A painting robot's base has a flat pad at its rear, 150 mm wide, where twelve motor leads come out. They need an enclosure that carries the plugs. Heights are from the base's underside; x is from the pad's middle.

- Stands on four M6 spacers, 110 mm long, at x ±56 and heights 55.5 and 215.5. Their screws come through the rear face, with bonded seals under the heads. A foam strip, 5 mm free and 3.3 mm squeezed, seals it to the pad.
- Room: between the foot at 16 and the turning turret at 234.
- Rear face: power connector at x −34, height 133.5, body 93 tall; encoder connector at x +34, height 129.5, body 73 tall. Both are 43 wide, with four M4 screws at ±16 across and 5 mm beyond the body's ends.
- Right side: two hose clamps, M5 screws 72 apart, at heights 68 and 196; an M6 earth stud.
- Left side: a battery hatch, 66 x 116, with six M4 screws.
- IP65, paint mist, washing.
- 400 a year.

The box must be tight, carry clamps and connectors, and come off in one piece. At 400 a year a deep-drawn or die-cast shell wouldn't repay its tool, so it is a tray of 2 mm DC01, laser-cut and bent.

- **Size:** 136 wide, 185 tall and 108.7 deep. The 110 mm spacers meet the inner face, 2 mm in from the outside, which leaves exactly the foam's 3.3 mm between rim and pad.
- **Bends:** four walls with 2 mm inside radius. The corner seams are welded shut before coating, because open seams would defeat IP65.
- **Openings:** 35 x 85 and 35 x 65 mm behind the connectors, so that their flanges cover the edges all round. The hatch window is 36 x 86 mm, which leaves 15 mm of land for a gasket.
- **Threads:** 2 mm sheet is too thin to tap for M4 and M5. The holes are 5.4 and 6.4 mm, for blind self-clinching nuts that keep water out.

The model, in build123d:

```python
"""Connector box, drawn as a tray that lies on its rear face.

The outside of that face is z = 0, and z runs toward the pad. y is up, from the box's mid-height, 135.5 over the base's underside.
x is from the pad's middle, but runs the opposite way to the base's x. PAD_Y and BOX_Y are levels in the base, from its turning axis.
"""

import math
from build123d import *

CLEARANCE = {3: 3.4, 4: 4.5, 5: 5.5, 6: 6.6, 8: 9, 10: 11, 12: 14, 16: 18}
PLANE = {"X": Plane.YZ, "Y": Plane.XZ, "Z": Plane.XY}


def spot(side, level, a=0, b=0):
    return {"X": (level, a, b), "Y": (a, level, b), "Z": (a, b, level)}[side[-1]]


def corners(a, b, centre=(0, 0)):
    return [(centre[0] + i * a, centre[1] + j * b) for i, j in ((1, 1), (-1, 1), (-1, -1), (1, -1))]


def polygon(*points):
    """Corners (a, b), or (a, b, radius) where they are rounded."""
    with BuildSketch() as sketch:
        with BuildLine():
            Polyline(*[p[:2] for p in points], close=True)
        make_face()
        for a, b, r in (p for p in points if len(p) > 2 and p[2]):
            fillet(sketch.vertices().sort_by_distance((a, b, 0))[0], r)
    return sketch.sketch


def oblong(a0, b0, a1, b1, r=0):
    return polygon((a0, b0, r), (a1, b0, r), (a1, b1, r), (a0, b1, r))


def disc(r, centre=(0, 0)):
    with BuildSketch() as sketch:
        with Locations(centre):
            Circle(r)
    return sketch.sketch


def prism(outline, axis, start, end, draft=0, edge=0):
    """The outline, laid at the level start and run to end. It leans in by draft, and edge rounds its far end."""
    way = Vector(spot(axis, math.copysign(1, end - start)))
    face = (PLANE[axis].location * outline.face()).moved(Pos(spot(axis, start)))
    with BuildPart() as body:
        extrude(face if face.normal_at().dot(way) > 0 else -face, abs(end - start), dir=way, taper=draft)
        if edge:
            fillet(max(body.faces(), key=lambda f: f.center().dot(way)).edges(), edge)
    return body.part


PAD_Y = -168
BOX_HALF, BOX_Z, BOX_Y, BOX_T = 68, (43, 228), -280, 2
BOX_MID = sum(BOX_Z) / 2
BOX_SCREWS = corners(56, 80, (0, BOX_MID))
BOND_Z = 134  # of the earth wire to the box
CLAMP_SCREW_SPAN = 72


def pierced(outline, holes):
    """A flat blank; holes are (points, diameter)."""
    with BuildSketch() as blank:
        add(outline)
        for points, d in holes:
            with Locations(list(points)):
                Circle(d / 2, mode=Mode.SUBTRACT)
    return blank.sketch


FOAM_GAP = 3.3
BOX_TALL, BOX_DEPTH, BOX_BEND, BOX_SEAM = (BOX_Z[1] - BOX_Z[0]) / 2, PAD_Y - FOAM_GAP - BOX_Y, 2, 0.5
SOCKETS = ((-34, BOX_MID - 2), (34, BOX_MID - 6))
HOOD_TALL = (93, 73)
SOCKET_WIDE = 43
SOCKET_HOLES = [corners(16, tall / 2 + 5) for tall in HOOD_TALL]
SOCKET_SCREWS = [(x + a, z + b) for (x, z), holes in zip(SOCKETS, SOCKET_HOLES) for a, b in holes]
BOX_CLAMPS, BOX_CLAMP_Y = (68, 196), -228
BOX_CLAMP_HOLES = [(BOX_CLAMP_Y + s * CLAMP_SCREW_SPAN / 2, z) for z in BOX_CLAMPS for s in (1, -1)]
CLINCH_HOLE = {4: 5.4, 5: 6.4}
HATCH_AT = (-224, BOX_MID)
HATCH_WINDOW = (36, 86)
HATCH_HOLES = [(a, b) for a in (-25, 25) for b in (-50, 0, 50)]
HATCH_SCREWS = [(HATCH_AT[0] + a, HATCH_AT[1] + b) for a, b in HATCH_HOLES]
BOND_STUD = (BOX_CLAMP_Y, BOND_Z)  # in the right wall


def on_box(points):
    """Points (x, z) of the base, on the tray's face."""
    return [(-x, z - BOX_MID) for x, z in points]


def box_face_blank(half, tall):
    with BuildSketch() as face:
        add(pierced(oblong(-half, -tall, half, tall), [(on_box(BOX_SCREWS), CLEARANCE[6]), (on_box(SOCKET_SCREWS), CLINCH_HOLE[4])]))
        for at, hood in zip(on_box(SOCKETS), HOOD_TALL):
            with Locations(at):
                RectangleRounded(SOCKET_WIDE - 8, hood - 8, 2, mode=Mode.SUBTRACT)
    return face.sketch


def box_wall_openings(s):
    """Those of the tray's wall on the side s of its x, in the tray's y and z."""
    on_wall = lambda *points: [(z - BOX_MID, y - BOX_Y) for y, z in points]
    if s < 0:
        return [disc(CLINCH_HOLE[5] / 2, at) for at in on_wall(*BOX_CLAMP_HOLES)] + [disc(3, *on_wall(BOND_STUD))]
    (a, b), = on_wall(HATCH_AT)
    wide, tall = (size / 2 for size in HATCH_WINDOW)
    return [disc(CLINCH_HOLE[4] / 2, at) for at in on_wall(*HATCH_SCREWS)] + [oblong(a - tall, b - wide, a + tall, b + wide, 6)]


# The corner seams and reliefs are welded shut before coating. They are drawn as they leave the brake
turn = BOX_BEND + BOX_T
half, tall = BOX_HALF - turn, BOX_TALL - turn
with BuildPart() as box:
    extrude(box_face_blank(half, tall), BOX_T)
    for s in (1, -1):
        for axis, reach, length, ear in (("Y", half, tall, turn), ("X", tall, half, BOX_BEND - BOX_SEAM)):
            with BuildSketch(mode=Mode.PRIVATE) as bend:
                with Locations((s * reach, turn)):
                    Circle(turn)
                    Circle(BOX_BEND, mode=Mode.SUBTRACT)
                add(oblong(s * reach, 0, s * (reach + turn), turn), mode=Mode.INTERSECT)
            add(prism(bend.sketch, axis, -length, length))
            add(prism(oblong(s * (reach + BOX_BEND), turn, s * (reach + turn), BOX_DEPTH), axis, -length, length))
            add(prism(oblong(s * (reach + BOX_BEND), turn + BOX_T, s * (reach + turn), BOX_DEPTH), axis, -length - ear, length + ear))
        add([prism(opening, "X", s * (BOX_HALF - BOX_T), s * BOX_HALF) for opening in box_wall_openings(s)], mode=Mode.SUBTRACT)

result = box.part
```
